A small boat's hull is bonded from sections and covered with 1 mm of glass and epoxy. This section forms part of its flank. Datum: boat's middle, underside of the deck; x across, y along.

- Finished outside: x = 198 at the top, upright for 6 mm, then 45° inward to a floor 80 deep, with a bilge radius of 20.
- It fills x from 86 outward and y from 104 to 312.
- Floor panels at x = 86 have conical sockets, 7.2 wide, at y = 130 and 286, z = −73.5.
- The neighbour at y = 312 has such sockets, and the one at y = 104 has 7 mm studs, 2 high, both at (x 100, z −73.5) and (x 188, z −6).
- Five 4.2 mm tapping screws enter 10 mm from above at x = 188, pitch 41.6, from y = 124.8.
- One form must serve all four places.
- Water stands up to 60 mm above the floor.
- Printer bed: 250 mm square. 24 a year.

PETG, printed on its own bottom: the 45° flank rises without support, and only the round of the bilge needs some. The outer face lies 1 mm inside the finished form, to leave room for the skin.

The wall is 3 mm. Along each seam a rib, 3 mm thick and 8 mm high, adds bonding area and something for clips to hold while the epoxy cures. The top edge thickens to 18 mm, measured from the finished outside, because the deck screws need depth there. Their 3.3 mm pilot holes end blind at 11.5 mm, which leaves about 1 mm of plastic before the slope, so no hole reaches the skin.

Studs stand on the keel side and at one end, with sockets at the other. A section can therefore follow its neighbour along the flank, and a half turn puts it on the opposite side. The 45° cones centre themselves, with 0.1 mm of play.

The model, in FreeCAD:

```python
"""Hull side. Its origin lies at x = 142, y = 208, z = 0 from the boat's datum, with the axes the same way."""

import FreeCAD as App
import Part
from FreeCAD import Vector
from math import cos, pi, sin, tan

SIDE_ROW_X, SIDE_PITCH, SIDE_SCREWS = 188, 41.6, 19
END_PITCH = 43
HULL_W, HULL_DEPTH = 396, 80
SHEER, BILGE_R = 6, 20  # an upright band, then sides at 45 degrees
SKIN, WALL, RIB_H, RIB_T, GUNWALE = 1, 3, 8, 3, 18
KEEL_HALF, MIDDLE_HALF, END_SEAM = 2 * END_PITCH, 2.5 * SIDE_PITCH, 7.5 * SIDE_PITCH  # seams lie between screws
FLOOR_L = END_SEAM / 2
STUD_D, STUD_H, STUD_PLAY = 7, 2, 0.1  # conical studs and sockets locate each seam
BILGE_STUD_IN = 14
SHEER_STUD = (10, 6)
FLOOR_STUD_Y = FLOOR_L / 3
X, Y, Z = Vector(1, 0, 0), Vector(0, 1, 0), Vector(0, 0, 1)


def row(pitch, count):
    return [pitch * (k - (count - 1) / 2) for k in range(count)]


STUD_Z = SKIN + (WALL + RIB_H) / 2 - HULL_DEPTH


def tub(inset, x0, x1, y0, y1, top=0):
    """The hull's form at a distance inside its skin, from x0 out to an upright side at x1."""
    side, radius = HULL_W / 2 - inset, BILGE_R - inset
    knuckle, floor = inset * tan(pi / 8) - SHEER, inset - HULL_DEPTH
    bilge = side - (knuckle - floor)  # where the floor would meet the slope
    setback = radius * tan(pi / 8)
    start = Vector(bilge - setback, y0, floor)
    centre = start + Z * radius
    middle = centre + Vector(sin(pi / 8), 0, -cos(pi / 8)) * radius
    end = Vector(bilge + setback * cos(pi / 4), y0, floor + setback * sin(pi / 4))
    outline = Part.makePolygon([
        end,
        Vector(x1, y0, knuckle - (side - x1)),
        Vector(x1, y0, top),
        Vector(x0, y0, top),
        Vector(x0, y0, floor),
        start,
    ])
    arc = Part.Arc(start, middle, end).toShape()
    return Part.Face(Part.Wire(outline.Edges + [arc])).extrude(Y * (y1 - y0))


def seam_stud(at, out, male):
    """A stud on a seam's face, which looks toward out, or the socket for one."""
    play = 0 if male else STUD_PLAY
    return Part.makeCone(STUD_D / 2 + play, STUD_D / 2 - STUD_H, STUD_H + play, at, out if male else -out)


def side_seam(y, out, male):
    """One stud at the bilge and one at the sheer."""
    return [
        seam_stud(Vector(KEEL_HALF + BILGE_STUD_IN, y, STUD_Z), out, male),
        seam_stud(Vector(HULL_W / 2 - SHEER_STUD[0], y, -SHEER_STUD[1]), out, male),
    ]


def keel_seam(*ys):
    return [seam_stud(Vector(KEEL_HALF, y, STUD_Z), -X, True) for y in ys]


# One printed section, with a bonding rib along each seam
x0, x1, y0, y1 = KEEL_HALF, HULL_W / 2, MIDDLE_HALF, END_SEAM
inside = HULL_W / 2 - GUNWALE
section = tub(SKIN, x0, x1 - SKIN, y0, y1)
bay = tub(SKIN + WALL, x0 + RIB_T, inside, y0 + RIB_T, y1 - RIB_T, 1)
hold = tub(SKIN + WALL + RIB_H, x0 - 1, inside, y0 - 1, y1 + 1, 1)
section = section.cut(bay).cut(hold)

for y in row(SIDE_PITCH, SIDE_SCREWS):
    if y0 < y < y1:
        section = section.cut(Part.makeCylinder(3.3 / 2, 11.5, Vector(SIDE_ROW_X, y, 0), -Z))

for socket in side_seam(MIDDLE_HALF, -Y, False):
    section = section.cut(socket)

along = keel_seam(FLOOR_L / 2 + FLOOR_STUD_Y, 1.5 * FLOOR_L + FLOOR_STUD_Y)
section = section.multiFuse(along + side_seam(END_SEAM, Y, True)).removeSplitter()

result = section.translated(Vector(-(x0 + x1) / 2, -(y0 + y1) / 2, 0))
Part.show(result)
```
